Each of a robot arm's three big joints needs a body that ties reducer, motor and next link together, 1,800 a year, to IP54, carrying 200 N m at peak about the joint axis, as bending at the branch and, where the next joint is bolted on, as twist about the branch's own axis. From the point where joint and branch axes cross, the reducer's fixed Ø85 ring seats 24 mm toward the output, with sixteen M4 screws on Ø77, and its Ø110 turning part reaches to 61 mm, with a 2.2 mm sliding ring round it that seals against the body's front end at 58.5 mm; the motor unit, Ø106 with a Ø64 pilot and, for the cable, a flat 46 mm from the axis on the branch side, lands at 15 mm on the same side with six M4 on Ø95, and reducer grease must not reach it. The branch, 70 mm out, takes a Ø90 spigot 7.5 mm long, ten M4 on Ø100 every 30° except in line with the joint axis, an M3 locating screw on the rear side, 4 mm in, and a 5.3 mm cable bound for the rear, where a cover of 117.9 mm bore presses a foam ring.

A barrel with a branch at right angles and a cable way inside is a casting's shape, and 1,800 a year justifies a permanent die: A356, with the inside, the faces and the holes machined.

A 9 mm bulkhead carries reducer and motor from opposite faces. At 200 N m each of the sixteen screws takes 200 / 0.0385 / 16 = 325 N. An O-ring groove lies inside their circle, so grease can't creep out through the holes. Behind the bulkhead the bore is Ø108 and the wall 4.5 mm; round the reducer it thins to 1.8.

The cable way is cored with 2° of draft and opens only behind the bulkhead. In the branch's ring, 12 mm wide, the most loaded screw sees about 930 N from bending in the worst direction. Twist is held by friction: at 5.3 kN a screw and a coefficient of 0.15 on degreased faces, 10 × 5,300 × 0.15 × 0.05 = 400 N m, twice the peak.

The rear rim slopes by 15°. It clears the Ø114 branch, whose top is at 57 mm, and drops on the far side, where it opens the motor room to tools. A cast step to Ø116 leaves 0.95 mm a side under the cover's lip.

CAD program (FreeCAD, mm):

```python
"""Large housing."""

import math
import FreeCAD as App
import Part
from FreeCAD import Vector

LEAD, EDGE = 0.5, 0.3  # lead-in chamfer, broken edge
PITCH = {2: 0.4, 2.5: 0.45, 3: 0.5, 4: 0.7, 5: 0.8, 6: 1}
CLEAR = {2.5: 2.9, 3: 3.4, 4: 4.5, 5: 5.5}
HEAD = {2.5: 4.5, 3: 5.5, 4: 7, 5: 8.5}  # ISO 4762
SEAM_SLANT = 15
CREASE_SLANT = 20
CORE_DRAFT = 2
CAP_LAP = 4
SEAM_GAP = 0.7
RIM_REBATE = 0.5
GASKET = 3
GASKET_SQUEEZE = 1
CAST_STOCK = 1.5
RING_HEIGHT = 2.2
RING_FLOAT = 0.3
FACE_CORD, FACE_GROOVE, FACE_GROOVE_DEPTH = 1, 1.3, 0.75  # O-rings on the reducer's faces: squeezed 25%, groove 81% full
RING_LEAD = 0.8
LOCATOR_BACK, LOCATOR_BORE = 4, 6

barrel_d, nose_d, branch_d, branch_x = 117, 115, 114, 70
crease_z, seam_z, blend = -35, 45.5, 3
cap_top = 80
face_z = -70.5
bore_d, skirt_d, deck_thick, deck_bore, pilot_depth = 108, 111.4, 9, 64, 3
spigot_d, spigot_length = 90, 7.5
spline_ring = 67
bolt_m, bolt_r, bolt_depth = 4, 50, 9.5
bolt_angles = (30, 60, 90, 120, 150, 210, 240, 270, 300, 330)
gear_z, gear_length = -61, 37
spline_d, spline_r, spline_screws = 85, 38.5, 16
stay_r, stay_angles = 47.5, (30, 90, 150, 210, 270, 330)

# the stack along the axis, from the output to the cap
nose_z = gear_z + RING_FLOAT + RING_HEIGHT
spline_z = gear_z + gear_length
deck_z = spline_z + deck_thick
sunk_z = deck_z - bolt_m - 0.5
rim_z = seam_z + CAP_LAP - (GASKET - GASKET_SQUEEZE) / math.cos(math.radians(SEAM_SLANT))
spline_angles = [360 * (k + 0.5) / spline_screws for k in range(spline_screws)]


def tan(degrees):
    return math.tan(math.radians(degrees))


def around(r, angle, z=0):
    return Vector(r * math.cos(math.radians(angle)), r * math.sin(math.radians(angle)), z)


def ring_of(r, angles, z=0):
    return [around(r, a, z) for a in angles]


def above(z, angle=SEAM_SLANT):
    """The space above a plane that crosses the axis at z and rises toward the branch."""
    box = Part.makeBox(400, 400, 400, Vector(-200, -200, 0))
    box.rotate(Vector(0, 0, 0), Vector(0, 1, 0), -angle)
    box.translate(Vector(0, 0, z))
    return box


def broken(corners):
    """The points of an outline whose corners are (radius, z) or (radius, z, chamfer)."""
    points = []
    for k, (r, z, *size) in enumerate(corners):
        for other in (corners[k - 1], corners[(k + 1) % len(corners)]) if size else ():
            share = size[0] / math.dist((r, z), other[:2])
            points.append((r + (other[0] - r) * share, z + (other[1] - z) * share))
        if not size and (r, z) not in points[-1:]:
            points.append((r, z))
    return points


def turned(corners):
    """The solid that an outline sweeps round the z axis."""
    points = [Vector(r, 0, z) for r, z in broken(corners)]
    face = Part.Face(Part.makePolygon(points + points[:1]))
    swept = face.revolve(Vector(0, 0, 0), Vector(0, 0, 1), 360)
    return Part.makeSolid(swept.Shells[0])


def sleeve(bore, d, z0, z1):
    """The outline of a plain ring."""
    return [(bore / 2, z0), (d / 2, z0), (d / 2, z1), (bore / 2, z1)]


def face_groove(ring):
    """Bore and outside of the groove for an O-ring that seals on a face."""
    return ring + 2 * (FACE_CORD - FACE_GROOVE), ring + 2 * FACE_CORD


DRILL_PAST = 1.6


def blind_hole(d, depth, place):
    """A tapped hole and the drilled hole under it."""
    drilled = depth + DRILL_PAST
    return [Part.makeCylinder(d / 2, depth, place - Vector(0, 0, depth)),
            Part.makeCylinder((d - PITCH[d]) / 2, drilled, place - Vector(0, 0, drilled))]


def tee(d):
    """A barrel and its branch, blended, longer than the housing at all three ends."""
    barrel = Part.makeCylinder(d / 2, 2 * cap_top, Vector(0, 0, -cap_top))
    barrel.rotate(Vector(0, 0, 0), Vector(0, 0, 1), 180)
    branch = Part.makeCylinder(branch_d / 2, branch_x + 10, Vector(0, 0, 0), Vector(1, 0, 0))
    body = barrel.fuse(branch)
    return body.makeFillet(blend, [e for e in body.Edges if isinstance(e.Curve, Part.BSplineCurve)])


def housing_rebate():
    """The cast step under the cap's lip."""
    rebate = turned(sleeve(barrel_d - 2 * RIM_REBATE, barrel_d + 4, 0, cap_top))
    return rebate.common(above(seam_z - SEAM_GAP))


def housing_skin():
    upper = tee(barrel_d).common(above(crease_z, CREASE_SLANT))
    lower = tee(nose_d).cut(above(crease_z, CREASE_SLANT))
    skin = upper.fuse(lower)
    skin = skin.cut(housing_rebate())
    skin = skin.common(above(nose_z, 0))
    skin = skin.cut(above(rim_z))
    return skin.cut(Part.makeBox(100, 400, 400, Vector(branch_x, -200, -200)))


def housing_throat():
    """The cored cable way from the branch, over the reducer's skirt, into the barrel."""
    r, sill = spigot_d / 2 - CAST_STOCK, deck_z + CAST_STOCK + 1.5
    throat = Part.makeCone(r - branch_x * tan(CORE_DRAFT), r + 10 * tan(CORE_DRAFT), branch_x + 10,
                           Vector(0, 0, 0), Vector(1, 0, 0))
    return throat.cut(turned([(0, face_z), (barrel_d / 2, face_z), (barrel_d / 2, sill - 1.5), (bore_d / 2 - 6, sill), (0, sill)]))


def housing_bore():
    """The turned inside from the nose to the rim: skirt, reducer pilot, bulkhead, motor room."""
    pilot_z = spline_z - pilot_depth
    return [(skirt_d / 2 + EDGE, nose_z), (skirt_d / 2, nose_z + EDGE), (skirt_d / 2, pilot_z), (spline_d / 2, pilot_z, LEAD), (spline_d / 2, spline_z),
            (deck_bore / 2, spline_z, 0.15), (deck_bore / 2, deck_z, RING_LEAD), (bore_d / 2, deck_z), (bore_d / 2, cap_top)]


def coupling_holes():
    """The tapped ring in a coupling face at z = 0, and the cross hole for its locating screw."""
    holes = []
    for place in ring_of(bolt_r, bolt_angles):
        holes += blind_hole(bolt_m, bolt_depth, place)
    holes.append(Part.makeCylinder(1.5, 17, Vector(spigot_d / 2 - 1, 0, -LOCATOR_BACK), Vector(1, 0, 0)))
    return holes


def coupling_socket():
    """The bore for a spigot, and the holes round it."""
    r, depth = spigot_d / 2, spigot_length + 0.5
    return [turned([(0, -depth), (r, -depth), (r, -LEAD), (r + LEAD, 0), (0, 0)])] + coupling_holes()


housing = housing_skin()
housing = housing.cut(housing_throat())
housing = housing.cut(turned([(0, nose_z), *housing_bore(), (0, cap_top)]))
housing = housing.cut(turned(sleeve(*face_groove(spline_ring), spline_z, spline_z + FACE_GROOVE_DEPTH)))

holes = []
for place in ring_of(spline_r, spline_angles):
    holes.append(Part.makeCylinder(CLEAR[bolt_m] / 2, deck_thick, place + Vector(0, 0, spline_z)))
    holes.append(Part.makeCylinder(HEAD[bolt_m] / 2 + 0.25, deck_z - sunk_z, place + Vector(0, 0, sunk_z)))
for place in ring_of(stay_r, stay_angles, spline_z - pilot_depth):
    holes.append(Part.makeCylinder(bolt_m / 2, deck_thick + pilot_depth, place))
housing = housing.cut(holes)

housing = housing.cut(Part.makeCylinder(LOCATOR_BORE / 2, 6, Vector(branch_x - LOCATOR_BACK, 0, branch_d / 2 - 3)))

# the branch face: its x points up, its z outward
branch_face = App.Placement(Vector(branch_x, 0, 0), App.Rotation(Vector(1, 0, 1), 180))
housing = housing.cut([tool.transformed(branch_face.toMatrix()) for tool in coupling_socket()])

result = housing
Part.show(result)
```
